A drone's 10-litre chemical tank is a hollow HDPE moulding that cannot have a thread moulded on, so its filler needs a separate threaded neck, joined to it for good and leak-tight. With z = 0 at the tank's flat seat, which is 110 mm across inside a rounded 118 mm edge, with a 102 mm hole through a 3 mm wall, the neck takes a screw cap of 6 mm pitch, 119 mm across its thread's crests and 123.6 at the roots, whose sponge gasket bears on a rim at z = 30. A strainer basket, 95.2 mm at its top with a 111.6 mm rim, hangs inside with the rim's underside at z = 27; buckets are poured in, and 500 are made a year.

HDPE welds reliably only to itself, so the tank's material settles this one. Injection moulding makes the thread, with two slides that part round it.

A spigot of 101.8 mm drops 5 mm into the tank's hole and centres the neck for welding, while a flat ring lies on the seat. Inside, the spigot leaves a 96 mm opening, just enough for the basket.

Above the ring the neck is a 118 mm tube with a wall of about 3 mm. Its top edge is the land that the gasket seals on.

The thread is a coarse ridge of two turns, 122.6 mm across, with 30° flanks and a 1 mm crest. It has 0.5 mm clearance all round in the cap, so grit and moulding shrinkage don't jam it.

The basket's rim needs a seat at z = 27, far above the ring. Six upright ribs, 2 mm thick, carry it there, without the thick lump of plastic that a solid ledge would be.

The part in CadQuery (millimetres):

```python
"""Neck collar. Its rim is the gasket's land; the ribs carry the strainer. Here the tank's seat lies at z = 356, not at 0."""

import math
import cadquery as cq

NECK_D = 118
NECK_TOP = 386
NECK_OPENING = 96
NECK_SEAT = 356
NECK_WALL = 3
NECK_SPIGOT = 5
NECK_RIBS = 6
STRAINER_Z = NECK_TOP - 3
NECK_HOLE = NECK_OPENING + 2 * NECK_WALL
CAP_PITCH, CAP_TURNS, FLANK = 6, 2, 30
RIDGE_Z, RIDGE_D, RIDGE_CREST = 367.1, 122.6, 1


def slope(angle):
    return math.tan(math.radians(angle))


def half_section(points):
    """The section to revolve, through points (radius, place along the axis)."""
    return cq.Workplane("XZ").polyline(points).close()


def thread_turns(pitch, flank, tip_d, tip, foot_d, start, turns):
    """Turns of a right-hand ridge or groove that rises from start along Z; it is tip wide at tip_d and widens toward foot_d."""
    foot = tip / 2 + abs(tip_d - foot_d) / 2 * slope(flank)
    section = half_section([(foot_d / 2, -foot), (tip_d / 2, -tip / 2), (tip_d / 2, tip / 2), (foot_d / 2, foot)])
    helix = cq.Wire.makeHelix(pitch, pitch, tip_d / 2)
    turn = section.sweep(cq.Workplane(obj=helix), isFrenet=True, transition="transformed")
    turn = turn.rotate((0, 0, 0), (0, 0, 1), 90)
    return [turn.translate((0, 0, start + k * pitch)) for k in range(turns)]


outside, bore, spigot = NECK_D / 2, NECK_OPENING / 2, NECK_HOLE / 2 - 0.1
foot, ledge = NECK_SEAT - NECK_SPIGOT, NECK_SEAT + NECK_WALL

collar = half_section([
    (bore, foot), (spigot - 1, foot), (spigot, foot + 2), (spigot, NECK_SEAT), (outside, NECK_SEAT), (outside, NECK_TOP),
    (outside - NECK_WALL + 0.2, NECK_TOP), (outside - NECK_WALL - 0.2, ledge), (bore + 0.2, ledge),
]).revolve(360, (0, 0, 0), (0, 1, 0))

# Drafted ribs, 2 thick at their root
rib_start, rib_end = bore + 0.5, outside - 2
ribs = (
    cq.Workplane("XY", origin=(0, 0, ledge - 1))
    .polarArray((rib_start + rib_end) / 2, 360 * 0.25 / NECK_RIBS, 360, NECK_RIBS)
    .rect(rib_end - rib_start, 2)
    .extrude(STRAINER_Z - (ledge - 1), taper=0.6)
)
collar = collar.union(ribs)

for turn in thread_turns(CAP_PITCH, FLANK, RIDGE_D, RIDGE_CREST, NECK_D - 0.6, RIDGE_Z, CAP_TURNS):
    collar = collar.union(turn)

result = collar
```
